A floor robot steers by a two-wheel unit that swivels endlessly, and its upper frame must carry 2.2 N from the chassis to the axle while the tyres push with up to 1.9 N at the floor. In mm from the swivel axis and the floor, the chassis offers a 7.2 collar bore from z 22 to 26 and a flat thrust ring of radius 21.8 to 23 at z 21.75, in a well of radius 24.3; a 3.2 shaft comes down the axis to a mitre gear whose hub ends at z 19.3. The 2.0 axle lies along x at z 11 with wheel hubs starting at x ±12.2, and a cover closes the unit from below, with catch ledges from y ±12.0 outward, z 5.5 and a 2.9 locating hole at (7.9, −10), z 3.5 to 5.1. Make 200,000 a year for dusty floors.

Tipping decides the shape. The tyres' push gives 1.9 N × 21.75 mm = 41 mN m, so the roof extends fore and aft in wings of 23.4 mm radius. They meet the full width of the thrust ring, where 2.2 N × 23 mm = 51 mN m holds the frame level. The 7 mm neck then only centres it.

The frame is injection-moulded in ABS, with a 2.2 mm roof and 1.6 mm walls. It is 24 mm wide, which leaves 0.2 mm to each wheel hub. The walls end at the axle's centre, so the axle lays into half-bores of 2.2 mm and the weight presses it into this part, not the cover.

Two hooks, 9 mm wide, hold the cover. They hang 14 mm from the roof to their barbs, so bending 0.6 mm to pass the ledges strains them by about 0.7 %. Windows in the roof let the mould form the barbs without slides. A peg locates the cover.

The model, in OpenSCAD:

```openscad
// Carrier.

$fn = 96;
eps = 0.01;

THIN = 1.6;  // wall of the inner mouldings
DRAFT = 1.0;
RIB_DRAFT = 0.6;
PLAY = 0.2;
LEAD = 0.3;  // lead-in chamfers
RUN_BORE = 2.2;
JOURNAL_D = 3.2;
JOURNAL_BORE = JOURNAL_D + PLAY;
WHEEL_D = 22;
AXLE_Z = WHEEL_D / 2;
CARRIER_D = 38;
CARRIER_W = 24;
CARRIER_TOP_Z = 21.7;
CARRIER_ROOF = 2.2;
NECK_D = 7;
NECK_Z = 25.7;
WING_R = 23.4;
COVER_Z = 3.5;
WINDOW_Y = 11.7;
HOOK_W = 9;
HOOK_Z = 5.3;
HOOK_PROUD = 0.9;
PEG_AT = [7.9, -10];
PEG_D = 2.8;

CARRIER_CEILING = CARRIER_TOP_Z - CARRIER_ROOF;
HOOK_Y = WINDOW_Y + 0.1;  // outer face of a hook at its barb
HOOK_ROOT_Y = HOOK_Y - (CARRIER_CEILING - HOOK_Z) * tan(RIB_DRAFT);
flare = (CARRIER_CEILING - AXLE_Z) * tan(DRAFT);

// A block from z0 to z1, narrowing by the draft angle on the way.
module block(width, depth, z0, z1, angle = RIB_DRAFT) {
    h = abs(z1 - z0);
    s = 2 * h * tan(angle);
    translate([0, 0, z0])
        mirror([0, 0, z1 < z0 ? 1 : 0])
            linear_extrude(height = h, scale = [(width - s) / width, (depth - s) / depth])
                square([width, depth], center = true);
}

// A profile of (y, z), extruded evenly to both sides.
module prism(profile, width) {
    rotate([90, 0, 90])
        linear_extrude(height = width, center = true)
            polygon(profile);
}

// A round post hanging from its root, d across at its tip.
module post(d, root, tip, angle = RIB_DRAFT) {
    translate([0, 0, tip])
        cylinder(h = root - tip, r1 = d / 2, r2 = d / 2 + (root - tip) * tan(angle));
}

// The round carrier with its two flat sides, narrowing from z0 to z1.
module carrier_body(inset, z0, z1) {
    h = abs(z1 - z0);
    r = CARRIER_D / 2 - inset;
    intersection() {
        translate([0, 0, z0])
            mirror([0, 0, z1 < z0 ? 1 : 0])
                cylinder(h = h, r1 = r, r2 = r - h * tan(DRAFT), $fn = 192);
        block(CARRIER_W - 2 * inset, CARRIER_D, z0, z1, DRAFT);
    }
}

module roof() {
    translate([0, 0, CARRIER_CEILING])
        linear_extrude(height = CARRIER_ROOF)
            intersection() {
                circle(WING_R, $fn = 192);
                square([CARRIER_W + 2 * flare, 2 * WING_R], center = true);
            }
}

module axle_bore() {
    translate([0, 0, AXLE_Z])
        rotate([0, 90, 0])
            cylinder(h = CARRIER_W + 4, d = RUN_BORE, center = true);
}

module neck() {
    r = NECK_D / 2;
    rotate_extrude()
        polygon([[0, CARRIER_TOP_Z - eps], [r, CARRIER_TOP_Z - eps], [r, CARRIER_TOP_Z],
                 [r - 0.05, NECK_Z - LEAD], [r - 0.05 - LEAD, NECK_Z], [0, NECK_Z]]);
}

module journal_bore() {
    r = JOURNAL_BORE / 2;
    rotate_extrude()
        polygon([[0, CARRIER_CEILING - eps], [r, CARRIER_CEILING - eps], [r, NECK_Z - LEAD],
                 [r + LEAD + eps, NECK_Z + eps], [0, NECK_Z + eps]]);
}

// The way of the steel that forms a barb, through the carrier's roof.
module hook_window() {
    prism([[HOOK_ROOT_Y, CARRIER_TOP_Z + 1], [HOOK_ROOT_Y, CARRIER_CEILING],
           [HOOK_Y, HOOK_Z], [HOOK_Y + 1.5, HOOK_Z],
           [HOOK_Y + 1.8, CARRIER_TOP_Z + 1]], HOOK_W + 1);
}

module hook() {
    intersection() {
        prism([[HOOK_ROOT_Y - 1.5, CARRIER_CEILING + eps], [HOOK_ROOT_Y, CARRIER_CEILING + eps],
               [HOOK_ROOT_Y, CARRIER_CEILING], [HOOK_Y, HOOK_Z], [HOOK_Y + 0.8, HOOK_Z],
               [HOOK_Y + 0.8, HOOK_Z - 0.5],
               [HOOK_Y - 0.1, COVER_Z - HOOK_PROUD], [HOOK_Y - 1.1, COVER_Z - HOOK_PROUD],
               [HOOK_ROOT_Y - 1.5, CARRIER_CEILING]], HOOK_W + 1);
        block(HOOK_W, CARRIER_D, CARRIER_CEILING + 2 * eps, 0);
    }
}

module carrier() {
    difference() {
        union() {
            carrier_body(-flare, CARRIER_CEILING, AXLE_Z);
            roof();  // the roof and its wings
            neck();
        }
        carrier_body(THIN - eps * tan(DRAFT), AXLE_Z - eps, CARRIER_CEILING);
        axle_bore();
        journal_bore();
        for (a = [0, 180]) rotate([0, 0, a]) hook_window();
    }
    for (a = [0, 180]) rotate([0, 0, a]) hook();
    translate(PEG_AT) post(PEG_D - 0.1, CARRIER_CEILING + eps, COVER_Z + 0.8);
}

carrier();
```
